- Four of these hang the fixed plate of a case gripper under its top plate, and take the squeeze.
- Datum: the top plate's underside, and the back of the fixed plate, which stands upright.
- Top plate: 12 mm thick, with two M8 threads 36 mm apart, 22 mm in front of the datum back.
- Fixed plate: 10 mm thick, upper edge 66 mm below the top plate, with two M8 threads 36 mm apart, 84 mm below the top plate.
- The case pushes the fixed plate backward, with up to 700 N per bracket, 210 mm below the top plate.
- The plate should hardly lean, or the case slips.
- Dust and hose water. 2,000 a year.

Strength is easy here; leaning decides the wall. The load works on a 210 mm lever, and a leg's stiffness grows with the cube of its thickness, so a 20 mm leg leans an eighth as much as a 10 mm one.

The piece is a 72 mm length of aluminium angle, sawn and drilled. One leg hangs 100 mm down the plate's back. The other reaches 60 mm under the top plate, from 20 mm behind the datum to 40 mm in front.

A 10 mm radius fills the inner corner. Just below it the moment is 700 N × 180 mm = 126 N m, or 26 MPa in 72 × 20 mm.

The bracket tips about its heel, 42 mm from the upper screws, so they share 700 × 210 / 42 = 3.5 kN. Paint covers it against the wet.

The model, in FreeCAD:

```python
"""Plate bracket.

Y points up, from the top plate's upper face, 12 mm above the underside that is the datum.
Z points backward, from the fixed plate's back.
"""

import math

import FreeCAD as App
import Part
from FreeCAD import Vector

CLEARANCE = {3: 3.4, 4: 4.5, 5: 5.5, 6: 6.6, 8: 9, 10: 11, 12: 13.5, 16: 17.5, 24: 26}

TOP_PLATE = 12
ANGLE_LONG = 100
HEAVY_ANGLE, HEAVY_SHORT = 20, 60
HANGER_LENGTH = 72
HEAVY_HOLES = [(-18, -22), (18, -22)]  # x, z
FIXED_SCREWS = [(-18, -96), (18, -96)]  # x, y


def angle_section(down, across, wall):
    """Its heel is the origin."""
    radius = wall / 2
    centre = Vector(0, -wall - radius, -wall - radius)
    start = centre + Vector(0, 0, radius)
    middle = centre + Vector(0, radius * math.sqrt(0.5), radius * math.sqrt(0.5))
    end = centre + Vector(0, radius, 0)
    fillet = Part.Arc(start, middle, end).toShape()
    sides = Part.makePolygon([
        end,
        Vector(0, -wall, -across),
        Vector(0, 0, -across),
        Vector(0, 0, 0),
        Vector(0, -down, 0),
        Vector(0, -down, -wall),
        start,
    ])
    return Part.Face(Part.Wire([fillet] + sides.Edges))


length = HANGER_LENGTH
top = -TOP_PLATE
down = ANGLE_LONG
across = HEAVY_SHORT
wall = HEAVY_ANGLE

profile = angle_section(down, across, wall).translated(Vector(-length / 2, top, wall))
piece = profile.extrude(Vector(length, 0, 0))

radius = CLEARANCE[8] / 2
holes = [Part.makeCylinder(radius, wall, Vector(x, top - wall, z), Vector(0, 1, 0)) for x, z in HEAVY_HOLES]
holes += [Part.makeCylinder(radius, wall, Vector(x, y, 0)) for x, y in FIXED_SCREWS]

result = piece.cut(holes)
Part.show(result)
```
